Hang a small diaphragm pump from the front cross tube under a drone's tank. Take the tube's front face as y = 0, forward as negative, and the tube's axis as z = 0.

Two level M4 bolts come forward through the tube at x = ±17, z = 0, with their nuts in front. The pump's flat foot faces up at z = -14. It has four M4 threads, 11 mm deep, at x = ±16 and y = -21 and -57. The screws are 12 mm long and go in from above.

The pump weighs 0.35 kg with its strainer, and its centre of mass is about 65 mm in front of the tube. Count on three times its weight in a hard landing, and on vibration from a 3,000 rpm motor. At y = 0 the tank's bottom is 10 mm above the axis, rising forward. It is wet with pesticide at times. 200 a year.

One bend does the job: an upright leg against the tube and a level leg over the pump's foot. It is laser-cut with all its holes and folded from 3 mm 5052, which bends well at a 3 mm inside radius and resists the wet.

The landing load is 0.35 kg x 9.81 x 3, about 10 N. At 65 mm that makes 0.67 N m. At the bolt holes, where 43 mm of the 52 mm width is left, that is only about 10 MPa. The thickness is there for stiffness against the pump's shaking.

The upright leg stops 6 mm above the bolts, which leaves about 4 mm to the tank. Below them it runs down to the foot at -14, so the nuts have room above the level leg. That leg reaches 68 mm forward, 11 mm past the last holes. The pump hangs beneath it, and the 12 mm screws get 9 mm of thread. All holes are 4.5 mm and lie clear of the bend.

CAD program (CadQuery, mm):

```python
"""Pump bracket."""

import cadquery as cq

CLEAR = {3: 3.4, 4: 4.5}
RAIL_D = 16
CROSS_Y = 52
PUMP_Y = -85
PUMP_SCREWS = (32, 36)
PUMP_SCREW_Y = -14
BRACKET_T, BRACKET_R, BRACKET_W, BRACKET_L, BRACKET_UP, BRACKET_DROP, BRACKET_BOLT_X = 3, 3, 52, 68, 6, 14, 17


def grid(width, length):
    return [(i * width / 2, j * length / 2) for i in (1, -1) for j in (1, -1)]


PUMP_HOLES = [(x, PUMP_SCREW_Y + y) for x, y in grid(*PUMP_SCREWS)]

bracket = (
    cq.Workplane("YZ")
    .polyline([
        (0, BRACKET_UP),
        (0, -BRACKET_DROP),
        (-BRACKET_L, -BRACKET_DROP),
        (-BRACKET_L, BRACKET_T - BRACKET_DROP),
        (-BRACKET_T, BRACKET_T - BRACKET_DROP),
        (-BRACKET_T, BRACKET_UP),
    ])
    .close()
    .extrude(BRACKET_W / 2, both=True)
)

# the bend, inside and outside
bracket = bracket.edges(
    cq.selectors.NearestToPointSelector((0, -BRACKET_T, BRACKET_T - BRACKET_DROP))
).fillet(BRACKET_R)
bracket = bracket.edges("|X and >Y and <Z").fillet(BRACKET_R + BRACKET_T)

bolt_holes = (
    cq.Workplane("XZ")
    .rarray(2 * BRACKET_BOLT_X, 1, 2, 1)
    .circle(CLEAR[4] / 2)
    .extrude(2 * BRACKET_T, both=True)
)
pump_holes = (
    cq.Workplane("XY", origin=(0, PUMP_Y + CROSS_Y + RAIL_D / 2, -BRACKET_DROP))
    .pushPoints(PUMP_HOLES)
    .circle(CLEAR[4] / 2)
    .extrude(BRACKET_T)
)

result = bracket.cut(bolt_holes).cut(pump_holes)
```
